One sheet ends the 54 mm stator pack of a two-phase stepper motor and must leave a flat face for the end bell.

- The 107 sheets before it fill 53.5 mm. The last of them has pegs 1.5 mm across and 0.25 high, at (±15, ±24.5) from the axis.
- Rotor: 34.84 mm, 50 teeth, air gap 0.08 mm. Full steps are 1.8°. The rotor ends 3 mm short of the pack's end.
- The front bell has a spigot 35 mm across and 2 mm high, which centres in this sheet's bore. The bell bears on the sheet from 25.5 mm off the axis outward.
- Eight coils of 0.68 mm wire, each 2.7 mm thick beside its pole, over 0.25 mm slot film; they lie between 20.1 and 23.9 mm from the axis.
- M3 tie screws pass at (±25, ±16).
- Mounting screws with 8.5 mm heads stand at (±23.57, ±23.57).
- The motor is 57 mm square.
- Torque through this sheet to the front bell, which carries the motor: the whole pack's 1.89 N m.
- 10,000 a year.

It works magnetically as part of the pack, so it is stamped from 0.5 mm M400-50A. Four plain 1.5 mm holes take the pegs of the sheet before it. They go right through, and nothing stands above the face that meets the bell. The pack's torque leaves by friction on that face: 1.89 N m at 25.5 mm is 74 N, which at a friction of 0.1 takes 740 N of clamping, or 185 N from each of the four tie screws. An M3 gives several times that.

The pack's 35 mm bore gives the 0.08 mm gap. The rotor doesn't reach this sheet, whose bore centres the front bell's spigot instead. The bore is drawn as honed in the finished pack; the die leaves 0.05 mm of stock for that. Eight poles carry six teeth each at 7.2 degrees. Poles 45 degrees apart are 6.25 pitches apart, and that quarter pitch between the phases makes the 1.8 degree step.

Pole necks are 5.5 mm wide. The yoke behind them carries half of a pole's flux each way and has at least 3.4 mm of iron in any section, more than the 2.75 mm that this needs. A 2 mm slot mouth lets the wire in. The outline is 56.4 mm square, with corner channels that clear the mounting screws' heads by 0.3 mm.

CAD program (CadQuery, mm):

```python
"""Stator end lamination."""

import math
import cadquery as cq

SHEET = 0.5  # lamination thickness
STACK_SIZE = 56.4
CHANNEL = (9.4, 9.2)  # corner channel, in from the sides at ±x and from those at ±y
CHANNEL_R, EDGE_R = 4, 2
TIE_X, TIE_Y = 25, 16
M3_CLEAR = 3.4
POLES, POLE_TEETH = 8, 6
BORE_D = 35
INTERLOCK_D = 1.5
STATOR_INTERLOCK = (15, 24.5)
YOKE = 24.8  # axis to the flat behind each pole
POLE_WIDE, SHOE_BACK, SHOE_TIP_R = 5.5, 19.6, 19.4
SLOT_MOUTH, SLOT_R = 2, 0.5
STATOR_GAP_WIDE, STATOR_GAP_DEEP = 1.4, 1
TEETH = 50
TOOTH_PITCH = 360 / TEETH
TIES = [(sx * TIE_X, sy * TIE_Y) for sx, sy in ((1, 1), (-1, 1), (-1, -1), (1, -1))]
POLE_STEP = 360 / POLES


def turned(point, angle):
    """The point, turned about the axis."""
    c, s = math.cos(math.radians(angle)), math.sin(math.radians(angle))
    return point[0] * c - point[1] * s, point[0] * s + point[1] * c


def reach(edge):
    """How far out the edge lies, along x or y."""
    return max(abs(edge.Center().x), abs(edge.Center().y))


def frame(size, channel=CHANNEL):
    """The square frame with its four corner channels."""
    return (
        cq.Workplane("XY")
        .rect(size, size - 2 * channel[1])
        .extrude(SHEET)
        .union(cq.Workplane("XY").rect(size - 2 * channel[0], size).extrude(SHEET))
        .edges("|Z")
        .filter(lambda e: reach(e) < size / 2 - 1)
        .fillet(CHANNEL_R)
        .edges("|Z")
        .filter(lambda e: reach(e) > size / 2 - 0.01)
        .fillet(EDGE_R)
    )


def slot_corners(mouth_from=BORE_D / 2 - 1):
    """One winding slot, lying along +x, from its mouth round and back."""
    half = POLE_STEP / 2
    wall = [
        (mouth_from, -SLOT_MOUTH / 2),
        (math.sqrt(SHOE_TIP_R**2 - (SLOT_MOUTH / 2) ** 2), -SLOT_MOUTH / 2),
        turned((SHOE_BACK, POLE_WIDE / 2), -half),
        turned((YOKE, POLE_WIDE / 2), -half),
    ]
    return [*wall, (YOKE / math.cos(math.radians(half)), 0), *[(x, -y) for x, y in reversed(wall)]]


STATOR_GAP = (BORE_D / 2 - 0.2, BORE_D / 2 + STATOR_GAP_DEEP - STATOR_GAP_WIDE / 2)
STATOR_INTERLOCKS = [(sx * STATOR_INTERLOCK[0], sy * STATOR_INTERLOCK[1]) for sx in (-1, 1) for sy in (-1, 1)]

sheet = frame(STACK_SIZE).cut(cq.Workplane("XY").circle(BORE_D / 2).extrude(SHEET))

# winding slots
slot = cq.Workplane("XY").polyline(slot_corners()).close().extrude(SHEET).edges("|Z").fillet(SLOT_R)
for p in range(POLES):
    sheet = sheet.cut(slot.rotate((0, 0, 0), (0, 0, 1), (p + 0.5) * POLE_STEP))

# gaps between the teeth of each pole
for k in range(POLE_TEETH - 1):
    gaps = (
        cq.Workplane("XY")
        .polarArray(sum(STATOR_GAP) / 2, (k + 1 - POLE_TEETH / 2) * TOOTH_PITCH, 360, POLES)
        .slot2D(STATOR_GAP[1] - STATOR_GAP[0] + STATOR_GAP_WIDE, STATOR_GAP_WIDE)
        .extrude(SHEET)
    )
    sheet = sheet.cut(gaps)

# tie holes and interlocks
sheet = sheet.cut(cq.Workplane("XY").pushPoints(TIES).circle(M3_CLEAR / 2).extrude(SHEET))
sheet = sheet.cut(cq.Workplane("XY").pushPoints(STATOR_INTERLOCKS).circle(INTERLOCK_D / 2).extrude(SHEET))

result = sheet
```
